Four aluminium posts carry the drives of a spin coater, and each is screwed to a steel frame rail through the floor of a plastic spill tub. The spacer has to carry the clamping force past that floor. Heights are from the rail's top: the floor lies on it, is 12.7 mm thick and has a 25 mm hole; the post's foot must end at 13.0, and has a recess 32 mm wide and 2 mm deep. An O-ring of 24 mm inside diameter and 3 mm cord lies in that recess and must stay centred round the hole. An M10 screw passes up through the rail into the post and pulls with about 17 kN (58 mm² of thread at 300 MPa). Spilled water and developer may stand round the foot. Yearly quantity: 80.

If the screw clamped the plastic floor, the floor would creep and the post would work loose. So the force runs through a stainless steel ring, turned and parted from 304 bar.

Its length is the part that matters: 13.0 to the post's foot plus 2.0 of recess makes 15.0 mm. That holds the post 0.3 mm clear of the tub; a spacer 0.3 mm shorter would let it sit on the plastic. For this reason the parted end is faced to length.

The floor needs the same care. Extruded PP sheet of 12.7 mm may be some 0.4 mm thicker or thinner, which is more than the gap: a thick floor would be clamped after all, and a thin one would leave the O-ring only 10% of squeeze. So the floor must be cut from sheet that measures at least 12.5 mm (17% of squeeze), and where it is over 12.7 mm, it must be routed down to that round each hole, in a seat 54 mm wide for the post's 50 mm foot.

The outside is 24 mm, which passes the 25 mm hole and fits the O-ring's inside, so the spacer centres the ring. Between tub and post the 3 mm cord is squeezed to 2.3 mm, about 23%.

The 11 mm bore clears the M10 screw. The ring between 11 and 24 mm has 357 mm², so 17 kN presses on the aluminium post with about 48 MPa, which it bears easily.

The part in CadQuery (millimetres):

```python
"""Stand spacer. Passes through the tub, so that the post's screw clamps only metal."""

import cadquery as cq

WALL = 12.7  # 1/2 inch PP sheet
STAND_SPACER = 24
POST_SEAL = (STAND_SPACER, 3, 2.3)
CLEARANCE = {3: 3.4, 4: 4.5, 5: 5.5, 6: 6.6, 8: 9, 10: 11}
outside = STAND_SPACER
inside = CLEARANCE[10]
length = WALL + POST_SEAL[2]

result = cq.Workplane("XY").circle(outside / 2).circle(inside / 2).extrude(length)
```
